The white shell of our delivery drone leaves an opening in its flat underside, and this piece closes it against rain and dust. It carries no flight load.

From the aircraft's centre, y toward the nose, the opening runs from x = -126 to 126 and from y = -142 to 96.5. Through it pass four leg brackets, each 22 mm wide about y = ±85 and reaching outward from x = ±113; a latch housing from x = -30 to 30 and y = -113.6 to -48; and four 8 mm sleeves at (±86, -112) and (±86, 0). The sleeves end 1.5 mm below the shell's underside, where two cargo rails are drawn up against them. The rails, 16 mm wide, run on under the nose to y = 140; the shell's own seats for them, level with the sleeves' ends, begin at y = 101.7. The rails must not squeeze the panel. Volume is 80 a year.

With no load to carry, this can be plain sheet. I choose white ABS, 1 mm thick: it bonds well and needs no paint. A 1.5 mm sheet would fill the gap over the rails exactly and leave no room for the adhesive: where the rails cross the lap at the nose, they would squeeze the panel by the thickness of the bond. The 1 mm sheet leaves 0.5 mm for the adhesive, and the clamping to the sleeves. The lap is pressed to a thinner bond than that before it sets, so that the rails pass clear of the panel. The laser cuts it, under good fume extraction, so there is no tool to pay for.

The panel is 262 x 248.5 mm and laps the shell by 5 mm on every side, which gives the adhesive a seat from below.

Each leg bracket gets a notch 23.6 mm wide in the panel's edge, 0.8 mm clear on both sides. The latch housing's window is 61.6 x 67.6 mm, and the sleeves' holes are 8.5 mm. These gaps let brackets, housing and sleeves pass once the panel is on, and a bead of silicone closes them. Small radii in the corners keep cracks from starting.

The model, in FreeCAD:

```python
"""Belly panel."""

import math
import FreeCAD as App
import Part
from FreeCAD import Vector


def both(points):
    """Each point, and its mirror image across x = 0."""
    return [(side * p[0], *p[1:]) for p in points for side in (1, -1)]


def grid(dx, dy, x=0, y=0):
    """The corners of a rectangle about (x, y)."""
    return [(x + i * dx / 2, y + j * dy / 2) for i in (1, -1) for j in (1, -1)]


NOSE_SEAM_Y, TAIL_SEAM_Y, FLANK_SEAM_X = 96.5, -142, 126  # the shell is four panels that nest in the printer, round a belly of sheet
BELLY_T, BELLY_LAP = 1, 5  # the sheet is 0.5 thinner than the gap over the rails, which leaves room for the adhesive
DECK_Z = 283
SKID_X = 247
SKID_Z = 12
LEG_Y = 85
SPLAY = 19.3
BRACKET_W = 22
BRACKET_TAIL = 39
RAIL_X = 86
RAIL_SCREW_YS = (-112, 0, 112)
SPACER_D = 8
LATCH_Y = -70
HOUSING_HALF = 30
HOUSING_L = 44
RAIL_SCREWS = both([(RAIL_X, y) for y in RAIL_SCREW_YS])


def polar(radius, angle):
    return (radius * math.cos(math.radians(angle)), radius * math.sin(math.radians(angle)))


LEG_REACH = (DECK_Z - SKID_Z) / math.cos(math.radians(SPLAY))  # skid axis to the deck, along the leg
LEG_TOP_X = SKID_X - polar(LEG_REACH, SPLAY)[1]


def bosses(points, d, z0, z1):
    """Cylinders from z0 to z1 at points."""
    return [Part.makeCylinder(d / 2, z1 - z0, Vector(x, y, z0)) for x, y in points]


def rounded_plate(x, y, width, depth, radius):
    """A plate of the sheet's thickness about (x, y), with rounded corners."""
    plate = Part.makeBox(width, depth, BELLY_T, Vector(x - width / 2, y - depth / 2, 0))
    corners = [e for e in plate.Edges if e.BoundBox.ZLength > BELLY_T / 2]
    return plate.makeFillet(radius, corners)


half, aft, fore = FLANK_SEAM_X + BELLY_LAP, TAIL_SEAM_Y - BELLY_LAP, NOSE_SEAM_Y + BELLY_LAP
panel = rounded_plate(0, (aft + fore) / 2, 2 * half, fore - aft, 3)
cutters = [
    rounded_plate(x, y, 2 * BRACKET_TAIL + 1.6, BRACKET_W + 1.6, 1)
    for x, y in grid(2 * LEG_TOP_X, 2 * LEG_Y)
]
cutters.append(rounded_plate(0, LATCH_Y - HOUSING_L / 4, 2 * HOUSING_HALF + 1.6, 1.5 * HOUSING_L + 1.6, 1))
cutters += bosses(RAIL_SCREWS[:4], SPACER_D + 0.5, 0, BELLY_T)
for cutter in cutters:
    panel = panel.cut(cutter)

result = panel
Part.show(result)
```
